A 7.2 kg camera aircraft lands under a parachute on a crushable foam pad, and this piece joins the pad to the round belly. Stations run aft from the nose, heights from the thrust line. The belly's lowest line is 90 mm down at station 474, 81 at 590 and 69 at 704, and the fuselage there is about 114 mm wide and nearly elliptical. Two bonded shells meet at station 580, and frames stand inside at 545, 606 and 651. The pad's flat top is 180 mm long, with a 30 mm radius at the front and 22 at the rear. Its centre lies at station 598, 90 mm down, and it tilts 10 degrees, front end lower. The pad pushes with 2.2 kN at 0.25 MPa. It works outdoors in rain, and 60 are needed a year.

The piece fills a wedge between a curved belly and a tilted flat, about 18 mm deep on the centreline at the front and 3.5 at the rear. Sintered PA12 gives that shape without a tool. A solid wedge would only add weight, so I make it a saddle of open cells: a 1.5 mm sole, a 2 mm wall round the pad's outline and ribs inside.

The cross ribs stand under the frames at 545, 606 and 651, so the force goes straight into them. A 6 mm rib straddles the joint at 580 and gives glue to both shells. One more rib runs along the middle. The hardest-worked bay of the sole is then 31 x 25.5 mm, and 0.25 MPa bends it to about 0.38 x 0.25 x (25.5 / 1.5)² = 27 MPa. The cells open upward, so the powder falls out before gluing. The top follows the belly with 0.08 mm for the glue.

CAD program (CadQuery, mm):

```python
"""Belly skid. A ribbed saddle across the joint of the two shells, with a flat face for the landing pad.

x points forward from the nose, so station 580 is x = -580; y points to the left, z up from the thrust line.
"""

import math
import cadquery as cq

HULL = [(-200, 53, -102, 4, 2), (-229, 54, -101, 12, 2), (-264, 55, -99, 18, 2.1), (-334, 56, -96, 22, 2.1), (-474, 57, -90, 28, 2.2),
        (-590, 57, -81, 35, 2.4), (-704, 56.5, -69, 43, 2.4), (-764, 55, -62, 46, 2.3), (-804, 52, -56, 46, 2.3), (-834, 46, -48, 40, 2.3),
        (-864, 40, -39, 31, 2.2), (-894, 33, -30, 26, 2.2), (-924, 27, -25.5, 24.5, 2.1), (-960, 24.5, -24.5, 24.5, 2)]
NOSE_X, TAIL_X = HULL[0][0], HULL[-1][0]
SPLIT_X = -580  # bonded joint of the two shells, each as long as the printer is deep
WALL = 1.5
FRAME = 2
BOARD_FRAME_X = -544
ATTITUDE = 10  # degrees nose high as it hangs under the canopy; the fins are then 40 mm above the pad's sole, and all else that is rigid is higher
PAD_AT = (-598, -90)
PAD = (180, 55)
PAD_ENDS = (30, 22)
FLOOR_X = (-606, -651, -684)


def hull_row(x):
    """Half width, bottom, top and fullness at x, on a curve that never overshoots the rows."""
    rows = HULL[::-1]
    rates = [[(v - u) / (b[0] - a[0]) for u, v in zip(a, b)] for a, b in zip(rows, rows[1:])]
    slopes = [rates[0], *([2 * p * q / (p + q) if p * q > 0 else 0 for p, q in zip(a, b)] for a, b in zip(rates, rates[1:])), rates[-1]]
    k = min(max(sum(r[0] <= x for r in rows) - 1, 0), len(rows) - 2)
    h = rows[k + 1][0] - rows[k][0]
    t = (x - rows[k][0]) / h
    return [(1 + 2 * t) * (1 - t) ** 2 * a + t * (1 - t) ** 2 * h * p + t * t * (3 - 2 * t) * b + t * t * (t - 1) * h * q
            for a, b, p, q in zip(rows[k], rows[k + 1], slopes[k], slopes[k + 1])][1:]


def hull_point(x, angle, inset=0):
    """The fuselage's surface, angle degrees up from its left side."""
    *sizes, n = hull_row(x)
    half, low, high = (v + way * inset * math.hypot(1, b - a) for v, way, a, b in zip(sizes, (-1, 1, -1), hull_row(x - 0.5), hull_row(x + 0.5)))
    c, s = math.cos(math.radians(angle)), math.sin(math.radians(angle))
    reach = (abs(c) ** n + abs(s) ** n) ** (-1 / n)
    return cq.Vector(x, half * reach * c, (high + low) / 2 + (high - low) / 2 * reach * s)


def hull(inset=0):
    stations = [NOSE_X + 2 + (TAIL_X - NOSE_X - 4) * k / 24 for k in (0, 0.4, *range(1, 24), 23.6, 24)]
    sections = []
    for x in stations:
        points = [hull_point(x, k * 22.5 - 90, inset) for k in range(16)]
        edge = cq.Edge.makeSpline(points, periodic=True, parameters=list(range(17)))
        sections.append(cq.Wire.assembleEdges([edge]))
    return cq.Solid.makeLoft(sections)


def block(xs, ys, zs):
    size = [max(v) - min(v) for v in (xs, ys, zs)]
    return cq.Workplane("XY").box(*size, centered=False).translate((min(xs), min(ys), min(zs)))


TILT = math.radians(ATTITUDE)
PAD_PLANE = cq.Plane(
    origin=(PAD_AT[0], 0, PAD_AT[1]),
    xDir=(math.cos(TILT), 0, -math.sin(TILT)),
    normal=(-math.sin(TILT), 0, -math.cos(TILT)),
)


def between(x0, x1):
    return block((x0, x1), (-200, 200), (-150, 100))


def pad_outline(grow=0, offset=0):
    """The landing pad in plan: a round nose and a smaller round tail."""
    (nose, tail), half = PAD_ENDS, PAD[0] / 2
    taper = math.asin((nose - tail) / (PAD[0] - nose - tail))
    nose_x, nose_r = half - nose, nose + grow
    tail_x, tail_r = tail - half, tail + grow
    s, c = math.sin(taper), math.cos(taper)
    return (
        cq.Workplane(PAD_PLANE)
        .workplane(offset=offset)
        .moveTo(nose_x - nose_r * s, nose_r * c)
        .threePointArc((nose_x + nose_r, 0), (nose_x - nose_r * s, -nose_r * c))
        .lineTo(tail_x - tail_r * s, -tail_r * c)
        .threePointArc((tail_x - tail_r, 0), (tail_x - tail_r * s, tail_r * c))
        .close()
    )


cells = pad_outline(-FRAME, offset=-WALL).extrude(-40)
for x in (BOARD_FRAME_X - 1, *FLOOR_X[:2]):
    cells = cells.cut(between(x - 1, x + 1))
cells = cells.cut(between(SPLIT_X + 3, SPLIT_X - 3)).cut(block((NOSE_X, TAIL_X), (-1, 1), (0, -150)))

skid = pad_outline().extrude(-30).cut(cq.Workplane(obj=hull(-0.08))).cut(cells)

result = skid
```
